A fitter looks at a valve's cover to see whether its coil is live. An LED on a board inside must show through the roof as an amber field.

- Opening in the resin roof: 5.5 × 8 mm, sharp-cornered, through 1.5 mm.
- The outside must be flush, so that dirt and fingers do not catch.
- It is fitted from inside and must not be pushed out or in by a finger.
- Under the roof, a wall stands 0.9 mm beyond one 8 mm edge of the opening, and a screw pillar comes to 0.6 mm beyond one 5.5 mm edge.
- The board lies 11 mm below the roof's inner face.
- No pressure; indoor use, -5 to 60 °C.
- One per valve: 50,000 a year.

Clear, tough and easily tinted, polycarbonate suits a small window that may be knocked. It is injection moulded in amber, parted at the flange.

The upper block is 5.3 × 7.8 mm and 1.5 mm high: 0.1 mm of play on each side of the opening, and flush with the roof.

A flange under the roof, 6.7 × 9.2 mm and 1 mm thick, stops it from passing outward. It overlaps the opening by 0.6 mm all round. The pillar leaves no more than that at one end, so the flange stops there on every side. Glue on this ledge holds the window against a push from outside.

Block and flange together would be 2.5 mm thick, which cools slowly and sinks. A recess from below, 3.3 × 5.8 mm and 1.3 mm deep, leaves 1.2 mm of window in front of the lamp. Its walls taper by 2° for release.

CAD program (CadQuery, mm):

```python
"""Lamp window."""

import cadquery as cq

LAMP_WALL = 1.5
LENS = (5.5, 8)

# flange under the roof
flange = (
    cq.Workplane("XY")
    .rect(LENS[0] + 1.2, LENS[1] + 1.2)
    .extrude(-1)
    .edges("|Z")
    .fillet(0.6)
)

pocket = (
    cq.Workplane("XY")
    .workplane(offset=-1)
    .rect(LENS[0] - 2.2, LENS[1] - 2.2)
    .extrude(1.3, taper=2)
)

lens = (
    cq.Workplane("XY")
    .box(LENS[0] - 0.2, LENS[1] - 0.2, LAMP_WALL, centered=(True, True, False))
    .union(flange)
    .cut(pocket)
)

result = lens
```
